A reception robot has a waisted round body. This is the light-coloured front cover of its lower half. Heights are from the floor, radii from the body's upright axis.
- Skin: radius 172.5 at 192 high, 111 at 268, 95.5 at 390, 100 at 558, where it ends. A lidar looks out below 192.
- A dark front piece fills the middle. It is bonded to this cover before the two go on, and has four screws of its own, from behind through brackets at ±68, 506 and 636 high. Its edge, half width at height: 0 at 252, 46 at 268, 69 at 358, 84.5 at 500, out to the sides at 558. It is 4.2 thick up to 434 high and 2.8 above.
- The rear cover meets it on the body's middle plane, with a rebate in its inner half wall, 198 to 554 high. Four ribs a side on the rear cover, 340, 410, 470 and 540 high, reach 6 forward inside this one, 0.1 off its wall.
- Two steel brackets face it at ±68, 48 ahead of the axis, 296 high; 2.9 mm screws come from behind.
- At the foot lies a fixed ring, radius 167, with a groove under its rim.
- Knees and bags knock it; it is wiped daily. 3,000 a year.

It is a curved shell with no frame load, needed 3,000 times a year, so I mould it in PC-ABS, 2.8 mm thick, pulled straight forward.

Screws in the visible face are out. Two cored bosses reach back to the brackets and take their screws from inside. They sit only at 296 high, so the other edges need guiding. The upper part is held through its bond to the dark piece and that piece's four screws. At the foot a hook, 1.4 mm thick and 250 mm wide, reaches in to radius 163, 4 mm under the fixed ring's rim. Along both side seams a tongue, 1.3 mm thick and 3 mm deep, enters the rear cover's rebate. The rebate stops it moving out and the rear cover's ribs stop it moving in, which keeps the skins flush.

The opening for the dark piece has lips behind its edge, 4 mm wide and 1.3 mm thick, for bonding. They lie 4.2 mm below the skin in the lower part and 2.8 mm above, plus a 0.05 mm glue line, to suit the two thicknesses of that piece. The opening's outer edge is rounded to 1.2 mm, which is kinder to hands and easier to wipe.

The part in FreeCAD (millimetres):

```python
"""Torso front."""

import math
import FreeCAD as App
import Part
from FreeCAD import Vector

SIDES = (-1, 1)


def tan(degrees):
    return math.tan(math.radians(degrees))


WALL = 2.8  # of this cover
THIN = 2.2  # the black front's wall behind its recess
SEAM = 0.3
LAP = 3
LAP_PLAY = 0.1
TAPE = 0.05  # bond line
EDGE_R = 1.2  # blend along the opening for the black front
BOSS_D, BOSS_PILOT = 6, 2.3  # for 2.9 mm thread-forming screws
SLIT_TOP = 192
TORSO_SIDE = [(175.5, 186), (172.5, SLIT_TOP), (162, 207), (146, 223), (127, 243), (111, 268), (100.5, 300), (96.3, 340), (95.5, 390), (97.3, 460), (100.2, 550), (102.2, 650), (103, 700), (103, 740)]
BELT_Z = 558  # the white shells end here
BIB = [(0, 252), (25, 255), (46, 268), (59.5, 298), (69, 358), (78, 432), (84.5, 500), (87.5, 530), (92, 549), (97.5, 556.5), (100.3, BELT_Z)]  # edge of the black front, x and z
RECESS = 2
FAN = 100  # the edges of the front pieces point to this y
BRACKET_Z, BRACKET_X, BRACKET_Y, BRACKET_STEP = (312, 490, 620), 68, 48, 16  # shell screws
BIB_LIPS, LIP_W, LIP_T = [((240, 434), RECESS + THIN), ((440, 545), WALL)], 4, 1.3  # heights and depth of the lips behind the black front
FOOT_HOOK, FOOT_HOOK_R = (250, 1.4), 163  # the torso's foot reaches under the fixed ring's rim
TORSO_LAP = (SLIT_TOP + 6, BELT_Z - 4)
LEDGE_Z = 692


def across(half):
    """A symmetric curve's points from left to right, given from the middle outward."""
    return [(-x, z) for x, z in half[:0:-1]] + list(half)


FORE = Vector(0, -1, 0)


def cone(place, d, length, draft):
    """A drafted pin of diameter d at its place."""
    return Part.makeCone(d / 2, d / 2 + length * tan(draft), length, place, FORE)


def slab(x=(-400, 400), y=(-400, 400), z=(-400, 1400)):
    return Part.makeBox(x[1] - x[0], y[1] - y[0], z[1] - z[0], Vector(x[0], y[0], z[0]))


def spline(points):
    curve = Part.BSplineCurve()
    curve.interpolate(points)
    return curve


def foot_hook():
    """It thins toward its tip, for draft."""
    tip, root, top = FOOT_HOOK_R, FOOT_HOOK_R + 8, SLIT_TOP + FOOT_HOOK[1]
    corners = [(tip, SLIT_TOP + 0.2), (root, SLIT_TOP), (root, top), (tip, top - 0.2), (tip, SLIT_TOP + 0.2)]
    profile = Part.Face(Part.makePolygon([Vector(r, 0, z) for r, z in corners]))
    ring = profile.revolve(Vector(0, 0, 0), Vector(0, 0, 1), 360)
    return ring.common(slab(x=(-FOOT_HOOK[0] / 2, FOOT_HOOK[0] / 2), y=(-300, 0)))


# drawn at the back, which keeps the seam of the revolved faces out of the cover
TORSO_CURVE = spline([Vector(0, r, z) for r, z in TORSO_SIDE])


def torso_r(z):
    low, high = TORSO_CURVE.FirstParameter, TORSO_CURVE.LastParameter
    for _ in range(60):
        middle = (low + high) / 2
        if TORSO_CURVE.value(middle).z < z:
            low = middle
        else:
            high = middle
    return TORSO_CURVE.value(low).y


def skin_y(x, z):
    """How far the torso's skin lies from its middle plane."""
    return math.sqrt(max(torso_r(z) ** 2 - x * x, 0))


def torso_body(inset=0):
    steps = [(k / 40) ** 1.5 for k in range(41)]
    edge, length = TORSO_CURVE.toShape(), TORSO_CURVE.length()
    points = []
    for u in steps:
        t = TORSO_CURVE.parameterAtDistance(length * u, TORSO_CURVE.FirstParameter)
        way = edge.tangentAt(t)
        points.append(edge.valueAt(t) + Vector(0, -way.z, way.y) * inset)
    rest = Part.makePolygon([points[-1], Vector(0, 0, points[-1].z), Vector(0, 0, points[0].z), points[0]])
    profile = Part.Face(Part.Wire([spline(points).toShape()] + rest.Edges))
    return profile.revolve(Vector(0, 0, 0), Vector(0, 0, 1), 360)


def through_skin(curves, inside=25, outside=14):
    """A cutter through the torso's front, along curves given as x and z on the skin; it fans out sideways from FAN, so edges stand squarer to the skin than a straight cut."""
    depths = [skin_y(x, min(z, LEDGE_Z)) for curve in curves for x, z in curve]

    def at(x, z, y):
        depth = skin_y(x, min(z, LEDGE_Z))
        return Vector(x * (FAN + y) / (FAN + depth), -y, z)

    sections = []
    for y in (min(depths) - inside, max(depths) + outside):
        edges = []
        for curve, following in zip(curves, curves[1:] + curves[:1]):
            if len(curve) > 1:
                edges.append(spline([at(x, z, y) for x, z in curve]).toShape())
            edges.append(Part.LineSegment(at(*curve[-1], y), at(*following[0], y)).toShape())
        sections.append(Part.Wire(edges))
    return Part.makeLoft(sections, True, True)


def nudged(half, by):
    """A U-shaped edge moved outward."""
    points = [Vector(x, 0, z) for x, z in across(half)]
    ways = [(points[min(k + 1, len(points) - 1)] - points[max(k - 1, 0)]).normalize() for k in range(len(points))]
    return [(p.x + by * w.z, p.z - by * w.x) for p, w in zip(points, ways)]


def bib(grow=0):
    edge = nudged(BIB, grow)
    return through_skin([edge, [(140, edge[-1][1] + 1)], [(140, 760)], [(-140, 760)], [(-140, edge[0][1] + 1)]])


def seam_lap(heights):
    """The inner half of the wall behind the side seams: a tongue on the front cover."""
    return torso_body(WALL / 2 + LAP_PLAY).common(slab(y=(-SEAM, LAP), z=heights))


TORSO_BOSSES = [Vector(s * BRACKET_X, -BRACKET_Y, BRACKET_Z[0] - BRACKET_STEP) for s in SIDES]

shell = torso_body().common(slab(y=(-300, -SEAM / 2), z=(SLIT_TOP, 600)))
shell = shell.fuse(seam_lap(TORSO_LAP))

lips = [bib(LIP_T).common(slab(y=(-300, 0), z=heights)).cut(torso_body(depth + TAPE + LIP_T)) for heights, depth in BIB_LIPS]
shell = shell.cut(torso_body(WALL).cut([foot_hook()] + lips))

behind = [torso_body(depth + TAPE).common(slab(z=(low - 1, high + 1))) for (low, high), depth in BIB_LIPS]
shell = shell.cut(bib().cut(behind))
shell = shell.cut(bib(-LIP_W))

skin = max(shell.Faces, key=lambda f: f.Area)
shell = shell.makeFillet(EDGE_R, [e for e in skin.Edges if e.BoundBox.ZMin > SLIT_TOP + 1])

# Cored screw bosses: each place is the tip, with the pin growing toward the wall
within = torso_body(WALL / 2)
shell = shell.fuse([cone(place, BOSS_D, 40, 0.6).common(within) for place in TORSO_BOSSES])
shell = shell.cut([cone(place, BOSS_PILOT, 21, -0.55) for place in TORSO_BOSSES])

result = shell
Part.show(result)
```
